A motor's rear bearing must be held in its bore from behind. The bearing is 52 mm outside; the rear face of its outer ring is free from 43.4 mm diameter outward and stands 0.2 mm proud of the casting round it.

The casting has four M3 threads on a 62 mm circle, in a round room 71 mm across. A circlip 33 mm across turns with the shaft just behind the inner ring, and must stay free. Screw heads of 3 mm height sit on your part, and the encoder's support passes 7.2 mm behind the bearing.

The shaft pushes rearward with 418 N, lasting. Clean, dry and greasy inside, up to about 100 °C. We need 3,000 a year.

A flat ring does this, laser cut from S235 and zinc plated. At 3,000 a year a stamping die would have little to save on such a plain outline.

The 46 mm bore laps the bearing's outer ring by 3 mm all round and clears the circlip by more than 6 mm. The outside is 70 mm, to drop into the 71 mm room. Four 3.4 mm holes take the screws.

The push gives only 105 N a screw, so tightening sets the thickness. The ring stands proud, so the screws bend the retainer over its edge with a lever of about 5.3 mm. Its bore is free, so the whole ring dishes, and its 12 mm wide section takes the bending. At 1 kN a screw that is 4,000 × 5.3 / 2π = 3,374 N mm, and at 2.66 mm thick 6 × 3,374 / (12 × 2.66²) = 238 MPa, just past the yield of 235 MPa. So tighten the screws to 0.5 kN only, about 0.3 N m, with thread lock. That halves the stress to 119 MPa, with about 150 MPa at the bore's edge, and still holds nearly five times the push. With the heads on top it reaches 5.7 mm, 1.5 mm short of the encoder's support.

The model, in CadQuery:

```python
"""Bearing retainer."""

import cadquery as cq

RETAINER_D = 70
RETAINER_BORE = 46
RETAINER_T = 2.66
RETAINER_PCD = 62
SCREWS = {3: (5.5, 2.5, 0.5, 2.5, 3.4), 4: (7, 3, 0.7, 3.3, 4.5), 5: (8.5, 4, 0.8, 4.2, 5.5), 6: (10, 5, 1, 5, 6.6), 8: (13, 6, 1.25, 6.8, 9), 10: (16, 8, 1.5, 8.5, 11)}

result = (
    cq.Workplane("XY")
    .circle(RETAINER_D / 2)
    .circle(RETAINER_BORE / 2)
    .polarArray(RETAINER_PCD / 2, 45, 360, 4)
    .circle(SCREWS[3][4] / 2)
    .extrude(RETAINER_T)
)
```
